This housing joins a drive's rear cover to the motor and shelters the control board. Zero is the joint with the cover; plus is forward, heights are from the shaft axis. Sideways, plus is to the left as one looks forward.

- Motor side: joint at +12, 86 mm square with corner channels 29 mm from the axis, centring seat 82 mm by 2.4 deep. Leads come through the middle, and capacitors on the cover's board reach in to +12, up to 37.8 mm from the axis. The motor's top is at 43 mm.
- Four M4 screws pass at (24, 38), (-38, 24), (-24, -38), (38, -24).
- Control board: 75.5 × 70 mm, level, top at 56 mm, from -19 to +56.5, slid in from the joint. Its connectors stand upward, the foremost ending at +52.7.
- The board hangs on a plate 47.6 mm wide, centred 1.5 mm to the plus side and reaching from the joint to +44.9, with lips 52 mm wide and 1.1 thick that end flush with the top at 64.8 mm. Four hooks on it reach 1.8 mm under the roof beside the slot.
- A printed film 57 mm wide covers the top.

Plugs are pushed and pulled by hand. The cover must close within pin-header accuracy. 3000 a year.

A short neck follows the motor's outline, and a box on it reaches over the motor, to 68.8 mm in front of the cover joint. Only a casting gives that shape in one piece, and 3000 a year pays for a die in A380.

The die parts at the cover joint, and one core draws the whole hollow out that way. Walls are 2.3 mm. The box's inside narrows toward the nose by 1.2 degrees a side and still leaves 70.8 mm at the front of the 70 mm board. The underside starts at 43.8 mm, so it clears the motor.

A slot 48 mm wide runs from the joint along the top, because the connectors already stand on the board as it slides in. A rebate takes the plate's lips and the push on the plugs; the plate's hooks grip under the roof against the pull. A slide from above forms the slot and a level seat for the film between two raised rails.

Two reamed 3 mm dowel holes guide the cover, and M3 threads in the box's upper corners pull the joint shut there, far from the long screws.

CAD program (CadQuery, mm):

```python
"""Drive housing. z points forward from the joint with the cover, y up.

Stations (X_...) are measured from the motor's front mounting face, which lies at z = 195.5.
"""

import math
import cadquery as cq

FRAME = 86  # NEMA 34
HALF = FRAME / 2
LOBE = 29  # from the axis to the walls of the corner channels
LOBE_R, CHANNEL_R = 4.5, 6
SCREW_ALONG, SCREW_OUT = 24, 38  # a long screw in its lobe
CORE_DRAFT = 2.5
PIN_DRAFT = 3
SLIP = 0.05
PRESS = 0.03
FRONT_L, REAR_L, BRAKE_FLANGE_L, BRAKE_HOUSING_L = 19, 16, 17, 42.5
DRIVE_L, COVER_L, FIN_L = 12, 23.3, 12.8
SHEET, TOOTHED, RINGS = 0.5, 160, 9  # lamination thickness
ACTIVE_L = TOOTHED * SHEET
X_STACK = -FRONT_L
X_TEETH = X_STACK - RINGS * SHEET
X_TEETH_END = X_TEETH - ACTIVE_L
X_REAR = X_TEETH_END - RINGS * SHEET
X_BRAKE_FLANGE = X_REAR - REAR_L
X_BRAKE_HOUSING = X_BRAKE_FLANGE - BRAKE_FLANGE_L
X_DRIVE = X_BRAKE_HOUSING - BRAKE_HOUSING_L
X_COVER = X_DRIVE - DRIVE_L
X_BACK = X_COVER - COVER_L
ROOM_D = 78
M3 = (3, 0.5)
CLEAR_M4 = 4.5
BOSS_D = 8
HOUSING_PILOT_L = 2
HOUSING_SEAT_D = 82
HOUSING_PILOT_D = HOUSING_SEAT_D - 2 * SLIP
BOX_W, BOX_L, BOX_FOOT, BOX_TOP = 77.74, 104.88, 43.8, 64.8
BOX_R, BOX_NOSE_R, BOX_DRAFT, NECK_R = 4, 14.4, 0.5, 4.4
RAIL_TOP, RAIL_FOOT, RAIL_FADE = 67.4, 30.6, (14, 4.2)  # the rails sink into the top between these distances from the nose
RAIL_SCREW = (35.2, 63.4)
X_NOSE = X_BACK - FIN_L + BOX_L
WALL = 2.3
BOX_CORE_DRAFT = 1.2
RAIL_BOSS_D = 6.4
RAIL_THREAD, RAIL_DRILL = 8, 10
DOWEL_D = 3
DOWEL_L = 14
DOWEL_PROUD = 9
DOWEL_SEAT = DOWEL_L - DOWEL_PROUD + 0.5
TOP_SLOT, X_TOP_SLOT = (-22.5, 25.5), -142  # the headers pass along it, and the terminal plate fills it behind them
X_SIGNAL = -146.6
SIGNAL_HEADER = (7.5, 9.3)
FILM_PLAY = 0.3
TERMINAL_L = X_SIGNAL - SIGNAL_HEADER[0] / 2 - FILM_PLAY - X_COVER
TERMINAL_R = 1
TERMINAL_PLAY = 0.2
LIP_W, LIP_T = 2, 1.1
TIE_SCREWS = [(-SCREW_ALONG, SCREW_OUT), (SCREW_OUT, SCREW_ALONG), (SCREW_ALONG, -SCREW_OUT), (-SCREW_OUT, -SCREW_ALONG)]
COVER_SCREWS = [(-x, y) for x, y in TIE_SCREWS]
DOWELS = TIE_SCREWS[1::2]
RAIL_SCREWS = [(side * RAIL_SCREW[0], RAIL_SCREW[1]) for side in (-1, 1)]


def slope(degrees):
    return math.tan(math.radians(degrees))


def turned(*points):
    """A half section (radius, z) revolved about z."""
    return cq.Workplane("XZ").polyline(points).close().revolve(360, (0, 0, 0), (0, 1, 0))


def rounded_rect(width, height, radius):
    return cq.Sketch().rect(width, height).vertices().fillet(radius).reset()


def symmetric_section(side):
    """A section given by its right side, from the bottom up; the third number rounds that corner."""
    corners = side + [(-x, y, r) for x, y, r in side[::-1]]
    points = [(x, y) for x, y, _ in corners]
    section = cq.Sketch().polygon(points + points[:1])
    for x, y, r in corners:
        if r:
            section = section.reset().vertices(cq.selectors.NearestToPointSelector((x, y, 0))).fillet(r)
    return section.reset()


def drafted(section, amount, angle):
    """The section drawn from z = 0 along the axis, narrowing as it goes."""
    return cq.Workplane("XY").placeSketch(section).extrude(amount, taper=angle)


def tapped(thread, depth, drill):
    """A blind thread from z = 0 upward, with its tap drill's point."""
    major, minor = thread[0] / 2, (thread[0] - thread[1]) / 2
    return turned((0, 0), (major, 0), (major, depth), (minor, depth), (minor, drill), (0, drill + minor * slope(20)))


def core_pin(d, length, foot, angle=PIN_DRAFT):
    """A cored hole from its foot upward."""
    return cq.Solid.makeCone(d / 2, d / 2 - length * slope(angle), length, cq.Vector(*foot))


def neck_section():
    """The frame's section, drawn up into a neck that flares under the box."""
    under, flare = BOX_FOOT + 0.2, LOBE + NECK_R + 1
    return symmetric_section([(LOBE, -HALF, LOBE_R), (LOBE, -LOBE, CHANNEL_R), (HALF, -LOBE, LOBE_R), (HALF, LOBE, LOBE_R), (LOBE, LOBE, CHANNEL_R), (LOBE, under, NECK_R), (flare, under, 0), (flare, under + BOX_R, 0)])


def neck_room():
    """Inside of the neck section, with a boss at each long screw and dowel."""
    lobe, half, lobe_r, channel_r = LOBE - WALL, HALF - WALL, LOBE_R - WALL, CHANNEL_R + WALL
    section = symmetric_section([(lobe, -half, lobe_r), (lobe, -lobe, channel_r), (half, -lobe, lobe_r), (half, lobe, lobe_r), (lobe, lobe, channel_r), (lobe, BOX_FOOT + BOX_R + WALL, 0)])
    room = drafted(section, DRIVE_L - WALL, CORE_DRAFT)
    for x, y in COVER_SCREWS + DOWELS:
        out = x + math.copysign(BOSS_D / 2, x)
        if y == SCREW_OUT:  # this one stands out from the neck's wall
            boss = cq.Workplane("XY", origin=(out, y, 0)).slot2D(2 * BOSS_D, BOSS_D)
        else:
            boss = cq.Workplane("XY", origin=(out, y + math.copysign(BOSS_D / 2, y), 0)).placeSketch(rounded_rect(2 * BOSS_D, 2 * BOSS_D, BOSS_D / 2))
        room = room.cut(boss.extrude(DRIVE_L, taper=-CORE_DRAFT))
    return room


NOSE = X_NOSE - X_COVER


def box_room():
    """Inside of the box, with the rails' screw bosses in its upper corners."""
    half = BOX_W / 2 - WALL
    section = symmetric_section([(half, BOX_FOOT + WALL, BOX_R - WALL + 0.5), (half, BOX_TOP - WALL, 0)])
    room = drafted(section, NOSE - WALL, BOX_CORE_DRAFT)
    for x, y in RAIL_SCREWS:
        room = room.cut(cq.Solid.makeCone(RAIL_BOSS_D / 2, RAIL_BOSS_D / 2 + NOSE * slope(BOX_CORE_DRAFT), NOSE, cq.Vector(x, y, 0)))
    return room


def top_recess(start, end, draft):
    """What the die's top slide leaves free between the rails: a level seat for the film."""
    sections = []
    for z in (start, end):
        sink = abs(z - start) * slope(draft)
        foot, crest, top = RAIL_FOOT - sink, BOX_W / 2 - BOX_R - sink - 0.4, RAIL_TOP - sink + 0.1
        section = (
            cq.Workplane("XY", origin=(0, 0, z))
            .moveTo(-foot, BOX_TOP)
            .lineTo(foot, BOX_TOP)
            .radiusArc((crest, top), BOX_R + 1)
            .lineTo(crest + 3, top + HALF)
            .lineTo(-crest - 3, top + HALF)
            .lineTo(-crest, top)
            .radiusArc((-foot, BOX_TOP), BOX_R + 1)
            .close()
        )
        sections.append(section.val())
    return cq.Solid.makeLoft(sections, True)


SLOT_W, SLOT_Y = TOP_SLOT[1] - TOP_SLOT[0], sum(TOP_SLOT) / 2


def top_slot():
    """With the rebate for the terminal plate's lips."""
    slot = cq.Workplane("XY")
    for depth, width, end, radius in ((WALL + 1.5, SLOT_W, X_TOP_SLOT - X_COVER, 1.5), (LIP_T, SLOT_W + 2 * (LIP_W + TERMINAL_PLAY), TERMINAL_L + TERMINAL_PLAY, TERMINAL_R)):
        slot = slot.add(
            cq.Workplane("ZX", origin=(SLOT_Y, BOX_TOP - depth, (end - 5) / 2))
            .placeSketch(rounded_rect(end + 5, width, radius))
            .extrude(depth + 0.5, taper=-PIN_DRAFT)
        )
    return slot.combine()


def drive_housing_core():
    """The hollow of box and neck, the way through to the brake, and the cored screw holes."""
    plan = (
        cq.Workplane("XZ", origin=(0, 0, -WALL - 0.2))
        .placeSketch(rounded_rect(BOX_W - 2 * WALL + 0.2, 2 * NOSE, BOX_NOSE_R - WALL + 2))
        .extrude(-FRAME)
    )
    core = box_room().intersect(plan).union(neck_room())
    core = core.union(core_pin(ROOM_D - 1, WALL + HOUSING_PILOT_L, (0, 0, DRIVE_L - WALL)))
    for x, y in COVER_SCREWS:
        core = core.union(core_pin(CLEAR_M4 - 0.4, DRIVE_L - WALL, (x, y, 0)))
    return core


def drive_housing_casting():
    """z = 0 is the joint with the cover, where the die parts."""
    lean = slope(BOX_DRAFT)
    fade, low = NOSE - RAIL_FADE[0], BOX_TOP - 0.2
    side = (  # seen from the side
        cq.Workplane("YZ", origin=(-HALF, 0, 0))
        .moveTo(RAIL_TOP, 0)
        .lineTo(RAIL_TOP - fade * lean, fade)
        .spline([(low, NOSE - RAIL_FADE[1])], tangents=[(-lean, 1), (-lean, 1)], includeCurrent=True)
        .lineTo(low - RAIL_FADE[1] * lean, NOSE)
        .lineTo(BOX_FOOT + NOSE * lean, NOSE)
        .lineTo(BOX_FOOT, 0)
        .close()
        .extrude(FRAME)
    )
    plan = (  # seen from above
        cq.Sketch()
        .polygon([(-BOX_W / 2, 0), (BOX_W / 2, 0), (BOX_W / 2 - NOSE * lean, NOSE), (NOSE * lean - BOX_W / 2, NOSE), (-BOX_W / 2, 0)])
        .vertices(">Y")
        .fillet(BOX_NOSE_R)
        .reset()
    )
    box = side.intersect(cq.Workplane("XZ").placeSketch(plan).extrude(-FRAME))
    rims = box.edges().filter(
        lambda e: e.Center().z > 1
        and e.BoundingBox().ylen < BOX_R
        and not (abs(e.Center().x) < 1 and e.Center().z < NOSE - 0.1)
    )
    pilot = cq.Solid.makeCone(HOUSING_PILOT_D / 2 - 0.1, HOUSING_PILOT_D / 2 - 0.3, HOUSING_PILOT_L, cq.Vector(0, 0, DRIVE_L))
    return (
        rims.fillet(BOX_R)
        .union(drafted(neck_section(), DRIVE_L, BOX_DRAFT))
        .cut(top_recess(0, NOSE, BOX_DRAFT))
        .union(pilot)
        .cut(drive_housing_core())
        .cut(top_slot())
    )


def dowel_hole(d, depth):
    return turned((0, 0), (d / 2, 0), (d / 2, depth), (0, depth + 0.5))


housing = drive_housing_casting().cut(cq.Workplane("XY").pushPoints(COVER_SCREWS).circle(CLEAR_M4 / 2).extrude(DRIVE_L))
for x, y in RAIL_SCREWS:
    housing = housing.cut(tapped(M3, RAIL_THREAD, RAIL_DRILL).translate((x, y, 0)))
for x, y in DOWELS:
    housing = housing.cut(dowel_hole(DOWEL_D - PRESS, DOWEL_SEAT).translate((x, y, 0)))

result = housing
```
